The last face of a robot arm takes its grippers to ISO 9409-1-80-6-M8: six M8 threads on an 80 mm circle, a 50 mm pilot bore and an 8 mm dowel hole 40 mm off centre. Behind that face, taken as zero, the wrist housing is 99 mm across and starts at 18 mm; its 93 mm bore ends at 22 mm on a shoulder with six M3 threads on an 86 mm circle. A light ring, 93 mm inside and 7 mm wide, shows between plate and housing, and its leads run inwards. A 70 mm circuit board stands behind the plate on three M2.5 posts on a 58 mm circle. The load is 200 N any way and 107 N·m about the axis. The inside must stay closed to dust. 300 are needed each year.

Pilot, spigot and rim have to run true to each other, so the plate is turned from 6061-T6 and then drilled from both faces. It is 22 mm thick. The front 11 mm is a 99 mm disc in line with the housing. Behind it a 93 mm spigot carries the light ring and enters the housing's bore by 4 mm.

The M8 threads are 15 mm deep and blind, with about 4.5 mm of metal behind the drill's depth, so the board's space stays closed. The pilot bore is 6 mm deep.

Six countersunk M3 screws go through to the housing and leave the face flat. If friction failed, 107 N·m at 43 mm would put 415 N on each, about 83 MPa in shear. An 8 mm wide notch in the spigot leads the light's wires inwards, and three M2.5 threads from behind take the board's posts.

The part in build123d (millimetres):

```python
"""Tool plate."""

import math
from typing import NamedTuple
from build123d import *

PILOT = 0.045  # a side, off the shaft: the large spigots
LEAD_IN = 0.5
PITCH = {2.5: 0.45, 3: 0.5, 4: 0.7, 5: 0.8, 6: 1, 8: 1.25, 10: 1.5, 12: 1.75, 16: 2}
CLEARANCE = {2.5: 2.9, 3: 3.4, 4: 4.5, 5: 5.5, 6: 6.6, 8: 9, 10: 11, 12: 13.5}
POST_ANGLES = (60, 180, 300)
TOOL_RADIUS, TOOL_CIRCLE, TOOL_PILOT, TOOL_DOWEL = 49.5, 40, 25, 8
TOOL_LIGHT = (11, 18)
TOOL_PLATE = 22
TOOL_SPIGOT = 46.5
TOOL_SCREW_CIRCLE = 43
TOOL_BOARD_CIRCLE = 29
UP = (0, 0, 1)
DOWN = (0, 0, -1)
ON_BASE = (Align.CENTER, Align.CENTER, Align.MIN)


class Holes(NamedTuple):
    """Like holes: each place is a mouth and the way in. A tapped hole is d = its major diameter, as deep as its thread."""
    places: list
    d: float
    depth: float
    pitch: float = 0
    through: bool = False
    sink: float = 0
    reamed: bool = False


def polar(radius, angle):
    return radius * math.cos(math.radians(angle)), radius * math.sin(math.radians(angle))


def circle_of(radius, count, start=0):
    return [polar(radius, start + 360 * k / count) for k in range(count)]


def axial(points, z, way):
    return [((x, y, z), way) for x, y in points]


def tapped(places, m, depth, through=False, pitch=0):
    return Holes(places, m, depth, pitch or PITCH[m], through)


def cleared(places, m, depth, sunk=False):
    return Holes(places, CLEARANCE[m], depth, through=True, sink=2.24 * m if sunk else 0)


def drill(*patterns):
    for holes in patterns:
        with Locations(*[Plane(at, z_dir=way) for at, way in holes.places]):
            with Locations((0, 0, -1)):
                Cylinder(holes.d / 2, holes.depth + 1 + holes.through, align=ON_BASE, mode=Mode.SUBTRACT)
                if holes.sink:
                    Cone(holes.sink / 2 + 1, 1, holes.sink / 2, align=ON_BASE, mode=Mode.SUBTRACT)
            if holes.pitch and not holes.through:
                Cylinder((holes.d - holes.pitch) / 2, holes.depth + 2 * holes.pitch, align=ON_BASE, mode=Mode.SUBTRACT)


def outline_sketch(points, plane=Plane.XY):
    area = sum(a[0] * b[1] - b[0] * a[1] for a, b in zip(points, [*points[1:], points[0]]))
    with BuildSketch(plane) as sketch:
        Polygon(*(points if area > 0 else points[::-1]), align=None)
    return sketch.sketch


def turned(outline, about=Axis.Z, mode=Mode.ADD):
    """Revolves an outline of (radius, length along the axis)."""
    revolve(outline_sketch(outline, Plane.XZ if about == Axis.Z else Plane.ZX), about, mode=mode)


def chamfered(*points):
    """An outline in which a third number breaks that corner."""
    out = []
    for before, (r, z, *size), after in zip([points[-1], *points], points, [*points[1:], points[0]]):
        for other in (before, after) if size else ():
            step = size[0] / math.dist((r, z), other[:2])
            out.append((r + (other[0] - r) * step, z + (other[1] - z) * step))
        if not size:
            out.append((r, z))
    return out


TOOL_SCREWS, TOOL_BOLTS = circle_of(TOOL_SCREW_CIRCLE, 6, 15), circle_of(TOOL_CIRCLE, 6, 30)
TOOL_POSTS = [polar(TOOL_BOARD_CIRCLE, a) for a in POST_ANGLES]
TOOL_PLATE_OUTLINE = chamfered((0, 6), (TOOL_PILOT, 6), (TOOL_PILOT, 0, LEAD_IN), (TOOL_RADIUS, 0, 1), (TOOL_RADIUS, TOOL_LIGHT[0]),
                               (TOOL_SPIGOT - PILOT, TOOL_LIGHT[0]), (TOOL_SPIGOT - PILOT, TOOL_PLATE, LEAD_IN), (0, TOOL_PLATE))
TOOL_PLATE_HOLES = [cleared(axial(TOOL_SCREWS, 0, UP), 3, TOOL_PLATE, sunk=True), tapped(axial(TOOL_BOLTS, 0, UP), 8, 15),
                    Holes(axial([(-TOOL_CIRCLE, 0)], 0, UP), TOOL_DOWEL, 8, reamed=True), tapped(axial(TOOL_POSTS, TOOL_PLATE, DOWN), 2.5, 7)]
LIGHT_NOTCH = (30, 8)  # the light ring's leads pass here

with BuildPart() as piece:
    turned(TOOL_PLATE_OUTLINE)
    with BuildSketch(Plane.XY.offset(TOOL_LIGHT[0])):
        SlotCenterPoint((TOOL_RADIUS, 0), (LIGHT_NOTCH[0], 0), LIGHT_NOTCH[1])
    extrude(amount=TOOL_PLATE, mode=Mode.SUBTRACT)
    drill(*TOOL_PLATE_HOLES)

result = piece.part
```
